The belt of a track unit is tensioned by two M5 screws in the idler's axle. This part is what they push against.
- It spans 112 mm between an inner and an outer plate.
- The screws meet it square, on its centre line, 3 mm from each plate. Each pushes with up to 390 N and is turned under load.
- Inner plate: an M6 countersunk screw reaches 11 mm into this part.
- Outer plate: goes on last, with a blind hole 5.1 mm in diameter and 2.5 mm deep on the axis.
- During a belt change the idler's rim comes within 6.6 mm of the axis.
- It must not turn while being fixed.
- Wet grit; 600 a year.

Screw tips need a flat face, and so does the spanner that holds the bar while its M6 screw is tightened. Square bar gives both without milling. At 12 mm its face is 6 mm from the axis, inside the idler's 6.6 mm, and 3 mm of metal remains round the M6 thread.

The screws press close to the plates, so the bar hardly bends. The load goes almost straight into its ends. At the outer end a 5 mm pin, 2.3 mm long, drops into the blind hole as the plate goes on; 390 N shears it at only 20 MPa. The pin is 0.2 mm short of the hole's floor, so the plate seats on the bar's shoulder.

Stainless 303 resists the turning tips and the wet, and it cuts and taps cleanly. The bar is sawn, the pin turned and the other end tapped 14 mm deep.

CAD program (CadQuery, mm):

```python
"""Jack bar. Square, so that the jack screws stand on a flat and a spanner holds it."""

import cadquery as cq

PITCH = {3: 0.5, 4: 0.7, 5: 0.8, 6: 1, 8: 1.25}
EDGE = 0.5  # lead-in on turned pieces
BOX_Y = 124
PLATE_T = 5
INNER_OUT, SIDE_IN = BOX_Y + PLATE_T, 241
TRACK_GAP = SIDE_IN - INNER_OUT
JACK_AF = 12
JACK_PIN = 5
JACK_SEAT = 2.5
AXLE_TAP = 14


def drill_depth(size, depth):
    return round(depth + 3 * PITCH[size], 1)


def drilled(d, depth):
    """A blind hole with the drill's point, from the origin toward -z."""
    return (
        cq.Workplane("XZ")
        .polyline([(0, 0), (d / 2, 0), (d / 2, -depth), (0, -depth - 0.3 * d)])
        .close()
        .revolve(360, (0, 0, 0), (0, 1, 0))
    )


def tapped(size, depth):
    thread = cq.Workplane("XY").circle(size / 2).extrude(-depth)
    return drilled(size - PITCH[size], drill_depth(size, depth)).union(thread)


bar = (
    cq.Workplane("XY")
    .rect(JACK_AF, JACK_AF)
    .extrude(TRACK_GAP)
    .faces(">Z")
    .workplane()
    .circle(JACK_PIN / 2)
    .extrude(JACK_SEAT - 0.2)
    .faces(">Z")
    .edges()
    .chamfer(EDGE)
    .cut(tapped(6, AXLE_TAP).rotate((0, 0, 0), (1, 0, 0), 180))
)

result = bar
```
